- A flat face in the rounded tail of a toy robot. It gives access to a charging socket, a slide switch and a charge lamp, and closes the tail.
- Datum: rear axle height on the robot's centreline, seen from behind; distances aft are from the axle.
- Two upright supports, 3 mm thick, stand 32 mm apart. Each has a through mortise 2.2 × 7.2 mm, centred at axle height and 12.5 mm aft.
- The tail's window is 19.2 mm high at its narrowest, 12.5 mm aft.
- USB Micro-B socket: 7.5 × 2.45 mm, centred 8 mm right and 4.7 mm up, mouth 12.5 mm aft.
- Switch knob: 2 × 2 mm, sliding 2 mm sideways about a point 8 mm left and 3.55 mm up, its end 15.1 mm aft.
- Lamp: on the centreline, just under a circuit board whose underside is 5.9 mm up and whose edge is 11.2 mm aft.
- A thumb may press with 40 N.
- 1,000 a year, visible.

The mortises call for a 2 mm panel, so this is 2 mm birch plywood, laser-cut and oiled. The body fills the 32 mm between the supports and is 18.8 mm high, which leaves 0.2 mm to the window above and below. A 7 mm tenon at each end passes through its support, with 0.8 mm chamfers to lead it in.

With its inside 11.5 mm aft, the plate clears the board's edge by 0.3 mm. The charging mouth then lies 1 mm under the outer face, and the knob stands 1.6 mm proud for a fingertip. The socket gets an 8.6 × 3.6 mm hole, over 0.5 mm clear all round. The knob sweeps 4 mm, so its hole is 5 × 3 mm. The lamp shines through a 2 mm hole.

A thumb at mid-span gives 40 × 32 / 4 = 320 N mm. Across the lamp hole that is 29 MPa, which suits face grain laid along the plate.

CAD program (build123d, mm):

```python
"""Port plate. Fills the tail's window and shuts the main board in. The knob stands 1.6 proud of it; the socket's mouth lies 1 under its face.
Seen from behind, x runs right and y up from axle height on the centreline; z points aft, and z = 0 is the plate's inside, 11.5 aft of the axle."""

from math import pi
from build123d import *

WHEEL_R, TRACK_T, RIB_H = 17.5, 2, 0.5
TEETH, COGS = 12, 30
PITCH_R = WHEEL_R + TRACK_T / 2
PITCH = 2 * pi * PITCH_R / TEETH
WHEELBASE = round((COGS - TEETH) / 2 * PITCH, 1)
AXLE_Y = WHEELBASE / 2
AXLE_Z = WHEEL_R + TRACK_T + RIB_H
PLY = 3  # birch plywood of the frame
THIN = 2
LEAD_IN = 0.8
PORT_W, PORT_H, PORT_TENON = 32, 18.8, 7
PORT_DEPTH = 11.5
PORT_X, USB_HOLE, KNOB_HOLE, LAMP_HOLE = 8, (8.6, 3.6), (5, 3), 2
WAIST = 27
BRIDGE_TOP = AXLE_Z + WAIST / 2
BRIDGE_Z = BRIDGE_TOP - PLY
PCB_T = 1.6
MAIN_Y = (-33, AXLE_Y + PORT_DEPTH - 0.3)
MAIN_SPACER = 3
MAIN_Z = BRIDGE_Z - MAIN_SPACER
USB_BODY = (7.5, 5.55, 2.45)
SWITCH_BODY = (8.6, 4.4, 4.7)
USB_AT, SWITCH_AT = (PORT_X, MAIN_Y[1] - 2.65), (-PORT_X, MAIN_Y[1] - 2.3)


def tips(outline, axis=Axis.X):
    """The corners at both ends of a flat piece, which lead its tenons in."""
    corners = outline.vertices().group_by(axis)
    return corners[0] + corners[-1]


board = MAIN_Z - PCB_T - AXLE_Z
with BuildPart() as plate:
    with BuildSketch() as outline:
        Rectangle(PORT_W, PORT_H)
        Rectangle(PORT_W + 2 * PLY, PORT_TENON)
        chamfer(tips(outline), LEAD_IN)
        with Locations((USB_AT[0], board - USB_BODY[2] / 2)):
            RectangleRounded(*USB_HOLE, 0.8, mode=Mode.SUBTRACT)
        with Locations((SWITCH_AT[0], board - SWITCH_BODY[2] / 2)):
            RectangleRounded(*KNOB_HOLE, 0.5, mode=Mode.SUBTRACT)
        with Locations((0, board - LAMP_HOLE / 2)):
            Circle(LAMP_HOLE / 2, mode=Mode.SUBTRACT)
    extrude(amount=THIN)

result = plate.part
```
